Each channel of our eight-channel pipette measures its liquid by the air that one piston displaces. The volume dial moves the piston's stop 0.8 mm for every 10 µL, up to 200 µL, and the error there may be 1%.

Zero is the floor of the pocket in the crossbar that pushes the piston; distances run down.

- The pocket is 6.5 mm across. A rubber ring, 4 mm inside and 1 mm thick, holds the piston's top end up against the floor. It sits between 1.3 and 2.15 mm, on a strip with a 4.5 mm hole.
- A rubber lip, 3.7 mm across when free, seals on the piston. At the highest setting its edge is 28.35 mm down, and the piston must still fill it.
- At full blow-out, with the cylinder pushed in, the bore begins to close 30.65 mm down. It is 4.2 mm across there.

Sample vapour and splashes reach it, and it is autoclaved at 121 °C. Eight per pipette make 80,000 a year.

Ten microlitres in 0.8 mm asks for 12.5 mm² of piston. A diameter of 4 mm gives 12.57 mm², 0.5% more, which is inside the 1%. It also makes the free lip 0.3 mm tight and leaves 0.1 mm a side where the bore is narrowest.

An error of 0.01 mm on the diameter would add another 0.5%, so the shank is ground after forming. Grinding also gives the lip a smooth surface to run on. Cold heading forms the head from wire, which wastes little at 80,000 a year. Stainless 316, passivated, resists the splashes and the steam.

The head is 5.8 mm across and 1.3 mm thick. It gives the rubber ring a 0.9 mm ledge to press on, and has 0.35 mm a side in its pocket, so the piston can follow its seal.

The piston is 30.3 mm long in all, 0.35 mm short of the closing bore. Its last 0.6 mm tapers to 3.3 mm, thin enough to enter the 3.7 mm lip without cutting it. The full diameter still reaches 1.35 mm past the lip at the highest setting.

CAD program (build123d, mm):

```python
"""Piston."""

from build123d import *

PISTON_D = 4
PISTON_HEAD = (5.8, 1.3)
PISTON_L = 29


def spin(outline, mode=Mode.ADD, zero=0):
    """Revolves a closed outline of (station, diameter) corners about z."""
    return revolve(Face(Wire.make_polygon([(d / 2, 0, s - zero) for s, d in outline])), Axis.Z, mode=mode)


def solid(*corners):
    """Closes a run of corners on the axis."""
    return [(corners[0][0], 0), *corners, (corners[-1][0], 0)]


def headed(head, d, *corners):
    return solid((0, head[0]), (head[1], head[0]), (head[1], d), *corners)


def piston_outline(d):
    length = PISTON_HEAD[1] + PISTON_L
    return headed(PISTON_HEAD, d, (length - 0.6, d), (length, d - 0.7))


with BuildPart() as piston:
    spin(piston_outline(PISTON_D))

result = piston.part
```
